- Movable shelf in the open bay of a workbench, for items 500 x 160 mm, 20 kg in all.
- Datum: end wall's inner face x = 0, bay inwards negative; y = 0 midway between the two hole columns used; z = 0 at the lower edge of those holes.
- End wall: 1.2 mm sheet with 9 mm square holes at 38 mm pitch. The shelf may use the holes at y = ±57.
- Other end: a partition at x = -679.6, with a ledge whose top is at z = 0. The ledge reaches 32 mm into the bay and takes a 4.2 mm screw at x = -657.6, y = 0.
- The bay's rear wall is at y = 100; front posts end at y = -130.
- Items must not slide off as the bench rolls. Oily hands and tools.
- Two per bench, 3,000 a year.

At the end wall the shelf can hold itself. Two tabs, 8 mm wide, pass through the square holes and turn down 6 mm behind the sheet. The far end rests on the ledge, where a screw through a 5.5 mm hole stops the tray from sliding and drawing its tabs out.

I fold it from 1.5 mm DC01, laser cut and powder coated. It is 670 mm long and 196 mm wide, which leaves 2 mm to the rear wall. The front, the back and the ledge end are 45 mm high and keep things aboard. The end wall closes the fourth side, 1 mm away.

The long edges are hemmed for hands. The front lip steps out by 6 mm. Between the step and the rear hem 184 mm stay clear. With 20 kg at mid-span the moment is 32 N m, and the tall lips keep the stress below 15 MPa.

CAD program (OpenSCAD, mm):

```openscad
// Tray.

$fn = 96;

L = 1135;
T = 1.2;
BASE_T = 1.5;
PARTITION_X = 453;
BAY_X0 = PARTITION_X + T;
BAY_X1 = L - T;
PITCH = 38;
TAB_SPAN = 3 * PITCH;
TAB_W = 8;
TAB_DROP = 6;
TRAY_L = 670;
TRAY_W = 196;
TRAY_H = 45;
TRAY_GAP = 1;
HEM = 6;
STEP_Z = 12;
STEP_IN = 6;  // the step in the front lip is deep enough for the brake's die
LEDGE = 32;
LEDGE_SCREW = 22;
TRAY_HOLE = 5.5;

t = BASE_T;
y = TRAY_W / 2;
rim = TRAY_H - 1.5 * BASE_T;
end = -TRAY_GAP - TRAY_L;

// Points along an arc about c, from angle a to angle b
function arc(c, r, a, b) =
    let (n = ceil(abs(b - a) * $fn / 360))
    [for (i = [0 : n]) let (w = a + (b - a) * i / n) c + r * [cos(w), sin(w)]];

// The tray's cross-section, its sides and bottom moved in by inset.
// It runs on above the rim, to be trimmed there.
module trough(inset) {
    rise = inset * tan(22.5);
    top = rim + HEM;
    offset(r = 2 * t - inset) offset(delta = inset - 2 * t)
        offset(r = -t - inset) offset(delta = t + inset)
            polygon([
                [inset - y, top],
                [inset - y, STEP_Z + STEP_IN + rise],
                [STEP_IN - y + inset, STEP_Z + rise],
                [STEP_IN - y + inset, inset],
                [y - inset, inset],
                [y - inset, top],
            ]);
}

// Hem folded inwards along the top of a side
module hem() {
    fold = [y - 1.5 * t, rim];
    polygon(concat(
        arc(fold, 1.5 * t, 0, 180),
        [[y - 3 * t, rim - HEM], [y - 2 * t, rim - HEM]],
        arc(fold, 0.5 * t, 180, 0)
    ));
}

// Base and sides with their hems
module folded_sheet() {
    translate([end + 2 * t, 0, 0])
        rotate([90, 0, 90])
            linear_extrude(TRAY_L - 2 * t) {
                difference() {
                    trough(0);
                    trough(t);
                    translate([-TRAY_W, rim]) square([2 * TRAY_W, 2 * HEM]);
                }
                hem();
                mirror([1, 0]) hem();
            }
}

// End wall, with its foot along the base
module end_wall() {
    bend = [end + 2 * t, 2 * t];
    translate([0, y - 2.5 * t, 0])
        rotate([90, 0, 0])
            linear_extrude(2 * y - STEP_IN - 5 * t)
                polygon(concat(
                    [[end, TRAY_H]],
                    arc(bend, 2 * t, 180, 270),
                    [[end / 2, 0], [end / 2, t]],
                    arc(bend, t, 270, 180),
                    [[end + t, TRAY_H]]
                ));
}

// Tab hooked down beyond the open end
module tab() {
    bend = [T, -t];
    rotate([90, 0, 0])
        linear_extrude(TAB_W, center = true)
            polygon(concat(
                [[-LEDGE, 0]],
                arc(bend, t, 90, 0),
                [[T + t, -TAB_DROP], [T + 2 * t, -TAB_DROP]],
                arc(bend, 2 * t, 0, 90),
                [[-LEDGE, t]]
            ));
}

module screw_hole() {
    translate([BAY_X0 + LEDGE_SCREW - BAY_X1, 0, 0])
        cylinder(d = TRAY_HOLE, h = 4 * t, center = true);
}

module tray() {
    difference() {
        union() {
            folded_sheet();
            end_wall();
            for (side = [-1, 1])
                translate([0, side * TAB_SPAN / 2, 0]) tab();
        }
        screw_hole();
    }
}

tray();
```
